- Carries two swinging blades under a mower's vertical spindle, at 3,300 rpm.
- Spindle end: a 28 mm spigot with two flats 22 mm across. The part is clamped between a 45 mm flange above and a 36 mm washer below.
- Blades hang underneath, each on a bush held by an M10 bolt. From pivot to tip a blade measures 105 mm; the tips must run on a 460 mm circle.
- Pull of a blade with its bush and bolt: about 4.2 kN outward.
- Drive torque: 13 N m, with sudden blows when a blade meets a stone.
- Must be in balance as made.
- 600 a year; wet grass and sand.

Blade length and tip circle put the pivots 125 mm from the axis. The rest is a flat bar that must balance and take blows. I laser-cut it from 10 mm S355: both halves come from one symmetrical outline, so it balances without trimming.

It is 64 mm wide at the spindle and tapers to 22 mm radius ends, 294 mm overall. At a blade hole the pull gives 4,200 / ((44 − 10.3) × 10) = 12 MPa. The rest of the section is there for stones, and a strike test must confirm it.

The drive hole copies the spigot with 0.2 mm of clearance, so the flats carry the torque and not the bolt. The bar is powder-coated, but the drive hole and clamped faces stay bare: paint there would creep and let the joint loosen.

The model, in CadQuery:

```python
"""Blade bar."""

import math
import cadquery as cq

PLATE = 10
BLADE_PIVOT = 125
BAR_W = 64
BAR_END_R = 22
SPIGOT_D = 28
SPIGOT_FLATS = 22


def double_d(d, flats, height):
    x, y = math.sqrt(d**2 - flats**2) / 2, flats / 2
    return (
        cq.Workplane("XY")
        .moveTo(x, -y)
        .threePointArc((d / 2, 0), (x, y))
        .lineTo(-x, y)
        .threePointArc((-d / 2, 0), (-x, -y))
        .close()
        .extrude(height)
    )


# The straight sides are tangent to the end arcs and to the broad middle arcs
mid_r = BAR_W / 2 - 1
turn = math.atan2(1, -BLADE_PIVOT) - math.acos((BAR_END_R - mid_r) / math.hypot(BLADE_PIVOT, 1))
end_x, end_y = BLADE_PIVOT + BAR_END_R * math.cos(turn), BAR_END_R * math.sin(turn)
mid_x, mid_y = mid_r * math.cos(turn), 1 + mid_r * math.sin(turn)

bar = (
    cq.Workplane("XY")
    .moveTo(end_x, -end_y)
    .threePointArc((BLADE_PIVOT + BAR_END_R, 0), (end_x, end_y))
    .lineTo(mid_x, mid_y)
    .threePointArc((0, BAR_W / 2), (-mid_x, mid_y))
    .lineTo(-end_x, end_y)
    .threePointArc((-BLADE_PIVOT - BAR_END_R, 0), (-end_x, -end_y))
    .lineTo(-mid_x, -mid_y)
    .threePointArc((0, -BAR_W / 2), (mid_x, -mid_y))
    .close()
    .pushPoints([(-BLADE_PIVOT, 0), (BLADE_PIVOT, 0)])
    .circle(10.3 / 2)
    .extrude(PLATE)
    .cut(double_d(SPIGOT_D + 0.2, SPIGOT_FLATS + 0.2, PLATE))
)

result = bar
```
